In a robot's elbow, a 200 W servo drives a strain wave reducer directly, and this plate joins and aligns the two. The datum is the reducer's rear mounting face, on the common axis. The reducer is 105 mm across, with an 80 mm spigot 2 mm long and eight M5 through-screws on a 95 mm circle, which run on into the elbow box. The motor's face must lie 22 mm behind the datum, so that its shaft reaches the wave generator. It has a 50 mm pilot 3 mm long and four M4 screws on a 70 mm circle, put in from behind. The generator's boss, 26 mm across, turns in between, in grease. The motor's shaft has an oil seal, and motor and reducer both sit on liquid gasket. Behind the reducer, the elbow box has a bore of 84 mm, and so has the 12 mm front plate on it, whose face lies 6 mm behind the datum. Torque peaks at 90 N m, and the forearm tilts the joint with up to 190 N m. Demand is 60 a year.

What counts here is that motor and reducer share one axis, because no coupling makes up for an error between them. The plate is round, so I turn it from 6061 bar and drill it afterwards.

A 50 mm bore runs through to the spigot's recess. It takes the motor's pilot at one end and leaves the generator's boss free. The front recess is 80 mm across and 2.2 mm deep, so the reducer seats on its face and not on the end of its spigot. The body is 83.96 mm across and centres the whole drive in the elbow box.

A 6 mm rim, as wide as the reducer, is clamped between the reducer and the box's front plate by the eight long screws. Tilt passes through it as pressure, and torque by friction between the clamped faces. On the 95 mm circle 90 N m is 1.9 kN, which at a friction of 0.1 asks for 2.4 kN of clamping from each of the eight M5 screws; fully tightened, each gives over 6 kN. The body carries only the motor. The plate's 22 mm overall length sets the motor's face, with blind M4 threads that keep the grease in.

The model, in OpenSCAD:

```openscad
// Roll motor plate.

$fn = 96;

PITCH_M4 = 0.7;
CLEARANCE_M5 = 5.5;
PILOT_PLAY = 0.04;
LEAD_IN = 0.5;

SERVO_PILOT = 50;
SERVO_CIRCLE = 70;
SERVO_BOLT = 4;

ROLL_D = 105;
ROLL_CIRCLE = 95;
ROLL_SPIGOT = 80;
ROLL_FLOOR = 22;

BOX_BORE = 84;
ROLL_PLATE = 6;
SPIGOT_DEPTH = 2.2;
THREAD_DEPTH = 7.5;

eps = 0.01;

// Places on a bolt circle. The z axis of every place points out of the metal.
module ring(circle, count, first = 0, z = 0) {
    for (k = [0 : count - 1])
        rotate([0, 0, first + 360 * k / count])
            translate([circle / 2, 0, z])
                children();
}

module hole(d, depth) {
    translate([0, 0, -depth])
        cylinder(d = d, h = depth + eps);
}

// Blind threads, with the tap drill two pitches deeper.
module tapped(m, pitch, depth) {
    hole(m, depth);
    hole(m - pitch, depth + 2 * pitch);
}

module roll_plate_profile() {
    bore = SERVO_PILOT / 2;
    boss = (BOX_BORE - PILOT_PLAY) / 2;
    spigot = ROLL_SPIGOT / 2;

    polygon([
        [bore, -ROLL_FLOOR + LEAD_IN],
        [bore + LEAD_IN, -ROLL_FLOOR],
        [boss - LEAD_IN, -ROLL_FLOOR],
        [boss, -ROLL_FLOOR + LEAD_IN],
        [boss, -ROLL_PLATE],
        [ROLL_D / 2, -ROLL_PLATE],
        [ROLL_D / 2, 0],
        [spigot + LEAD_IN, 0],
        [spigot, -LEAD_IN],
        [spigot, -SPIGOT_DEPTH],
        [bore, -SPIGOT_DEPTH]
    ]);
}

module plate() {
    difference() {
        rotate_extrude($fn = 192)
            roll_plate_profile();

        ring(ROLL_CIRCLE, 8, 22.5)
            hole(CLEARANCE_M5, ROLL_PLATE + eps);

        ring(SERVO_CIRCLE, 4, 45, -ROLL_FLOOR)
            rotate([180, 0, 0])
                tapped(SERVO_BOLT, PITCH_M4, THREAD_DEPTH);
    }
}

plate();
```
